Fixed half of an exoskeleton's sprung ankle: it stands on the foot plate and carries the hinge and the stops.

All positions are from the ankle pin's axis, with the leg at rest.

- Pin: 12 mm, turning in this part. The moving fork has a 20.2 mm gap, closed 14.5 mm above the axis, and swings 15° each way.
- Two stop posts, 30 mm ahead and behind. Each has a 24 mm flange with its underside 31 mm below the axis, and an 8 mm spigot 10 mm long. Each stands on an 18 × 8 × 5 mm polyurethane washer, which may be squeezed by a sixth at most.
- Springs of 23 mm outside diameter stand on the flanges.
- Foot plate: its face passes 72 mm below the axis, tilted 5° with the toe end nearer. M5 screws come up square to it, 38 and 4 mm ahead and 30 mm behind, measured along the face from the point nearest the axis, reaching 10 mm in.
- Loads: 200 Nm fore and aft, which puts 6.3 kN on one post, as the fork lands on it 31.6 mm from the axis, and 84 Nm of roll.
- Make 50 a year, light.

I mill this from 7075-T6, because it takes 6.3 kN at a stop and still has to be light.

A foot block 24 mm thick carries a 20 mm tongue with a round eye of 12 mm radius, which clears the fork. The eye is bored 14 mm for a lined bush, 12 × 20 mm inside. The stop force gives it at most 26 MPa, and the roll adds 84,000 / (12 × 20² / 6) = 105 MPa at its edge.

Each washer sits in a pocket 20 mm across and 4.2 mm deep. After 0.8 mm of squeeze, 16%, the post's flange lands on the rim. The metal then takes 6.3 kN over 138 mm², or 46 MPa.

The underside is cut at 5° to meet the plate, and is 96 mm long. Pivoting on its toe edge, the rearmost M5 screw takes about 1.7 kN of the 200 Nm. The roll, over half the block's 24 mm, adds up to 2.3 kN to each of the three. The threads are 12 mm deep.

Pockets from both sides leave a 4 mm web between the loaded ribs.

The model, in build123d:

```python
"""Ankle base."""

from math import copysign, cos, radians, tan
from build123d import *

X, Y, Z = Vector(1, 0, 0), Vector(0, 1, 0), Vector(0, 0, 1)
CUT = Mode.SUBTRACT
ANKLE_HEIGHT = 82
LEAN = 5  # the ankle's resting angle
LEAD_IN = 0.5
PITCH = {3: 0.5, 4: 0.7, 5: 0.8, 6: 1, 8: 1.25, 12: 1, 16: 1, 18: 1, 30: 1}  # fine from M12
ANKLE_SPRING = (23, 3.2, 10.5, 67, 58)  # 13 N/mm; a stride works the wire through 285 MPa, the whole swing through 390
ANKLE_SPRING_X = 30
ANKLE_PIN = (12, 32)
ANKLE_EYE = 12  # radius of the tongue and the ears
BASE_HALF = 12
BASE_TONGUE = 10
BASE_POCKETS = [[(-38, -45, 4.2), (-38, -65, 4.2), (-16, -67, 4.2), (-14, -45, 4.2)],
                [(-2, -40, 4.2), (-4, -68, 4.2), (18, -70, 4.2), (19, -56, 2), (37, -56, 4.2), (38, -45, 4.2), (20, -45, 2), (16, -40, 4.2)]]  # between the screws
ROCKER_ARM = (42, 30, 37, 48, 11)  # reach, underside, top at the tip, top at the stem, half width
STOP_POST = (10, 24, 3, 8, 10)  # post, flange, its thickness, spigot, its length
STOP_BUFFER = (18, 8, 5)
BUFFER_SEAT = (20, 4.2)  # the flange lands on its rim when the buffer is squeezed 16%
SPRING_FOOT = ROCKER_ARM[1] - ANKLE_SPRING[4]
BUFFER_FOOT = SPRING_FOOT - STOP_POST[2] - STOP_BUFFER[2]
TREAD = 4
SOLE = 6  # it bears the wearer on the ball of one foot, with the ankle at its stop
DECK = TREAD + SOLE
BASE_SCREWS = (-38, -4, 30)


def at(point, way=Z, across=None):
    """A place whose z axis points that way."""
    return Plane(point, across or (X if abs(way.X) < 0.9 else Y), way).location


def pair(middle, span):
    return middle - span / 2, middle + span / 2


def corner_arcs(corners, closed):
    """Start, middle, end, centre and turn of the arc at each corner (x, y, radius)."""
    points, arcs = [Vector(c[0], c[1]) for c in corners], []
    for k, (here, corner) in enumerate(zip(points, corners)):
        if not corner[2] or not closed and k in (0, len(points) - 1):
            arcs.append((here, None, here, None, 0))
            continue
        come, go = (here - points[k - 1]).normalized(), (points[(k + 1) % len(points)] - here).normalized()
        turn, inward = come.get_angle(go), (go - come).normalized()
        leg, centre = corner[2] * tan(radians(turn / 2)), here + inward * (corner[2] / cos(radians(turn / 2)))
        arcs.append((here - come * leg, centre - inward * corner[2], here + go * leg, centre, copysign(turn, come.cross(go).Z)))
    return arcs


def joined(arcs):
    """The face inside a round of arcs with straight lines between them."""
    edges = []
    for before, (start, middle, end, *_) in zip([arcs[-1], *arcs], arcs):
        if (start - before[2]).length > 1e-6:
            edges.append(Edge.make_line(before[2], start))
        if middle is not None:
            edges.append(Edge.make_three_point_arc(start, middle, end))
    face = Face(Wire(edges))
    return face if face.normal_at().Z > 0 else -face


def outline(corners):
    """A polygon with a radius at each corner."""
    return joined(corner_arcs(corners, True))


def both_sides(corners):
    """Corners of the +X half, completed by their mirror image."""
    return [*corners, *((-x, y, r) for x, y, r in reversed(corners))]


def pad(sketch, z0, z1, plane=Plane.XY, mode=Mode.ADD):
    """Extrudes a sketch between two heights over a plane."""
    extrude(plane.offset(z0) * sketch, amount=z1 - z0, dir=plane.z_dir, mode=mode)


def pocket(sketch, z0, z1, plane=Plane.XY):
    pad(sketch, z0, z1, plane, CUT)


def chamfered(profile):
    """Points (radius, z) of a turned section given as (diameter, z) or (diameter, z, chamfer)."""
    points, section = [Vector(p[0] / 2, p[1]) for p in profile], []
    for k, (here, given) in enumerate(zip(points, profile)):
        neighbours = (points[k - 1], points[(k + 1) % len(points)])
        section += [here + (other - here).normalized() * given[2] for other in neighbours] if len(given) > 2 else [here]
    return [(p.X, p.Y) for p in section]


def turned(profile, places=(Location(),), mode=Mode.ADD):
    """Revolves a section about the z axis of each place."""
    section = Plane.XZ * outline([(r, z, 0) for r, z in chamfered(profile)])
    with Locations(*places):
        add(Solid.revolve(section, 360, Axis.Z), mode=mode)


def on(points, z, way=Z):
    """Places at points (x, y) of a face at height z."""
    return [at((x, y, z), way) for x, y in points]


def drilled(places, d, depth, lead=0):
    mouth = [(d + 2 * lead, 0), (d, -lead)] if lead else [(d, 0)]
    turned([(0, 0), *mouth, (d, -depth), (0, -depth)], places, CUT)


def tapped(places, thread, depth):
    """Blind threads, with the tap drill three pitches deeper."""
    core, floor = round(thread - PITCH[thread], 1), depth + 3 * PITCH[thread]
    turned([(0, 0), (thread, 0), (thread, -depth), (core, -depth), (core, -floor), (0, -floor)], places, CUT)


def under_ankle(x):
    """A point on the foot plate, seen from the ankle at rest."""
    return Vector(x, DECK - ANKLE_HEIGHT).rotate(Axis.Z, -LEAN)


toe, heel, top, neck = under_ankle(-54), under_ankle(42), BUFFER_FOOT + BUFFER_SEAT[1], ANKLE_EYE + 5
seats = [at((x, top, 0), Y) for x in pair(0, 2 * ANKLE_SPRING_X)]
with BuildPart() as base:
    pad(outline([(toe.X, toe.Y, 2), (heel.X, heel.Y, 2), (43, top, 1), (-43, top, 1)]), -BASE_HALF, BASE_HALF)
    pad(outline(both_sides([(neck, top - 1, 0), (neck, top, 0), (ANKLE_EYE, top, 4.5), (ANKLE_EYE, ANKLE_EYE, ANKLE_EYE)])), -BASE_TONGUE, BASE_TONGUE)
    for side in (1, -1):
        for corners in BASE_POCKETS:
            pocket(outline(corners), side * 2, side * BASE_HALF)
    drilled(on([(0, 0)], BASE_TONGUE), ANKLE_PIN[0] + 2, 2 * BASE_TONGUE, LEAD_IN)
    drilled(seats, *BUFFER_SEAT)
    drilled(seats, STOP_POST[3], STOP_POST[4] + 0.5)
    tapped([at(under_ankle(x), (-Y).rotate(Axis.Z, -LEAN), Z) for x in BASE_SCREWS], 5, 12)

result = base.part
```
